This flange makes the roughing valve of a cryopump removable: it ends the valve's elbow and clamps to a KF25 branch on the pump. From its sealing face, a centring ring 26 mm across enters 2.05 mm, a KF25 clamp with a 32 mm bore reaches 6.5 mm back over the 40 mm rim, and the 304 elbow tube, 25.4 mm outside and 22.2 mm inside, starts at 7 mm with only 4 mm of straight length before its bend. The joint holds 1e-8 mbar and carries the 0.45 kg valve, whose axis lies 49 mm behind the face; 500 are needed a year.

The valve's weight bends the joint with 0.45 kg × 9.81 × 49 mm = 0.22 N m, which is small, so the clamp, the ring and the weld decide the shape. I turn it from 304 bar, to weld to the 304 elbow.

The front is a standard KF25 face: a recess of 26.2 mm, 2.5 mm deep, for the centring ring, and a rim whose back slopes at 15 degrees, so that the clamp draws the two flanges together.

Behind it a 28 mm neck passes through the clamp's 32 mm bore with 2 mm all round. The neck ends 11 mm from the face, which puts the weld 4.5 mm outside the clamp. The tube sits in a socket of 25.7 mm, 4 mm deep, using all of its straight length. The 22 mm bore nearly matches the tube's 22.2 mm, so the shoulder narrows the passage by only 0.1 mm a side.

The part in FreeCAD (millimetres):

```python
"""Elbow flange."""

from math import radians, tan
import FreeCAD as App
import Part
from FreeCAD import Vector

KF_D = 40
KF_RECESS = 26.2
KF_DEEP = 2.5
KF_RIM = 3
KF_BACK = tan(radians(15))
ELBOW_HOLE = 25.7
ELBOW_FLANGE_L = 11
SOCKET = 4


def turned(*profile):
    """A body of revolution about z, from (diameter, z) corners."""
    points = [Vector(d / 2, 0, z) for d, z in profile]
    section = Part.Face(Part.makePolygon(points + points[:1]))
    return section.revolve(Vector(0, 0, 0), Vector(0, 0, 1), 360)


def kf_face(bore, tube, d=KF_D, recess=KF_RECESS):
    """The corners of a KF flange with its face on z = 0."""
    return (bore, KF_DEEP), (recess, KF_DEEP), (recess, 0), (d, 0), (d, KF_RIM), (tube, KF_RIM + KF_BACK * (d - tube) / 2)


bore, seat = 22, ELBOW_FLANGE_L - SOCKET

result = turned(*kf_face(bore, 28), (28, ELBOW_FLANGE_L), (ELBOW_HOLE, ELBOW_FLANGE_L), (ELBOW_HOLE, seat), (bore, seat))
Part.show(result)
```
